- Two 6004 ball bearings carry the drive shaft of a vacuum gate valve. This part holds their inner rings apart.
- The shaft is 20 mm across here. The lower inner ring rests on a 25 mm shoulder; the upper one starts 13 mm above the lower one's top face. Both rings are 27 mm outside.
- An M16 x 1.5 nut clamps the pinion, both inner rings and this part against the shoulder.
- A 304 sleeve with a 36 mm bore, also 13 mm long, stands between the outer rings. It doesn't turn; the shaft does, by 125° each way.
- Besides the nut's clamp, 1 bar on the shaft's 25 mm journal gives 49 N of end thrust, in or out.
- It lies on the air side, in a body that is baked at 150 °C.
- One per valve, 600 a year.

- **Length:** 13 mm, the same as the sleeve between the outer rings. If it were shorter, the nut would draw the inner rings together and load the balls endways.
- **Material:** 304, like the outer sleeve, so both grow alike when the body is baked.
- **Outside:** 25 mm, equal to the shaft's shoulder. It stays within the 27 mm inner rings and runs 5.5 mm clear of the fixed sleeve.
- **Bore:** 20.1 mm slides over the 20 mm shaft. The bearings do the centring, so no closer fit is needed.
- **Ends:** the outer edges have 0.4 mm chamfers. A flat ring from 20.1 to 24.2 mm is left. The bearings' bore corners are rounded by up to 1 mm, so at the least the ring from 22 to 24.2 mm carries the clamp, π/4 × (24.2² − 22²) = 80 mm².
- **Process:** turned, as every surface is round or square to the axis.

CAD program (build123d, mm):

```python
"""Spacer."""

from build123d import *

JOURNAL_D = 25
SHAFT_D = 20
BEARING_W = 12
BEARING_Z = (38, 63)


def turned(*points):
    """A profile of (radius, z), revolved about z."""
    with BuildPart(mode=Mode.PRIVATE) as part:
        with BuildSketch(Plane.XZ):
            with BuildLine():
                Polyline(*points, close=True)
            make_face()
        revolve()
    return part.part


bore = SHAFT_D + 0.1
d = JOURNAL_D
length = BEARING_Z[1] - BEARING_Z[0] - BEARING_W
edge = 0.4

result = turned((bore / 2, 0), (d / 2 - edge, 0), (d / 2, edge), (d / 2, length - edge), (d / 2 - edge, length), (bore / 2, length))
```
